- A hand lever that turns a small pinion shaft on the side of a dividing head, to push a locating plunger in or out.
- The shaft end is 10 mm in diameter and stands 18 mm out of the body's side. It has a 3 mm cross hole 11 mm from that side.
- Motion: 54° between the two ends of travel.
- Load: 30 N at the plunger, acting at 8.5 mm radius.
- A screw head, 10 mm across and 7.6 mm high, stands 16 mm from the shaft's axis, opposite the lever at rest.
- A second lever sweeps across the arm, nowhere nearer than 18 mm to the body's side.
- Oily hands and coolant; 400 a year.

The torque is small: 30 N x 8.5 mm = 0.26 Nm. At 49 mm from the shaft the hand needs about 5 N, so length is set by reach and feel rather than force.

The shape is one body of revolution, which suits turning from bar: a 19 mm ball as hub, a slender arm and a 9 mm ball for the finger. The arm is about 10 mm at its thickest. Centred 11 mm out, it stays 2 mm under the second lever's path.

The hub is flatted 7 mm from its centre, which leaves 4 mm to the body. Its back is cut off at 8 mm, 3 mm short of the screw head. A 10 mm bore takes the shaft, and a 3 mm cross hole lines up with the shaft's for a spring pin.

Free-cutting 11SMnPb30 is strong enough at this load and machines quickly; it is blackened against handling.

The model, in CadQuery:

```python
"""Index lever. The origin is the hub's centre; the arm runs along +Z, and the body's side lies at X = 11."""

import cadquery as cq

LEVER_HUB, LEVER_BALL, LEVER_BORE, LEVER_FLAT = 19, 9, 10, 7
INDEX_LEVER = 49


def lever_blank(length):
    section = (
        cq.Sketch()
        .polygon([(0, 0), (4, 0), (5, 0.4 * length), (2.8, length), (0, length), (0, 0)])
        .vertices(">X")
        .fillet(60)
        .reset()
        .circle(LEVER_HUB / 2)
        .push([(0, length)])
        .circle(LEVER_BALL / 2)
        .reset()
        # keep the half right of the axis, above the foot of the hub
        .push([(length / 2, length - LEVER_FLAT - 1)])
        .rect(length, 2 * length, mode="i")
        .reset()
        .clean()
        .vertices(
            cq.selectors.NearestToPointSelector((4, LEVER_HUB / 2, 0))
            + cq.selectors.NearestToPointSelector((3, length - 3, 0))
        )
        .fillet(2)
        .reset()
    )
    return cq.Workplane("XZ").placeSketch(section).revolve(360, (0, 0, 0), (0, 1, 0))


length = INDEX_LEVER

flat = (
    cq.Workplane("YZ", origin=(LEVER_FLAT, 0, 0))
    .rect(2 * LEVER_HUB, 2 * LEVER_HUB)
    .extrude(LEVER_HUB)
)
bore = cq.Workplane("YZ").circle(LEVER_BORE / 2).extrude(LEVER_HUB, both=True)
pin_hole = cq.Workplane("XZ").circle(1.5).extrude(LEVER_HUB, both=True)

result = lever_blank(length).cut(flat).cut(bore).cut(pin_hole)
```
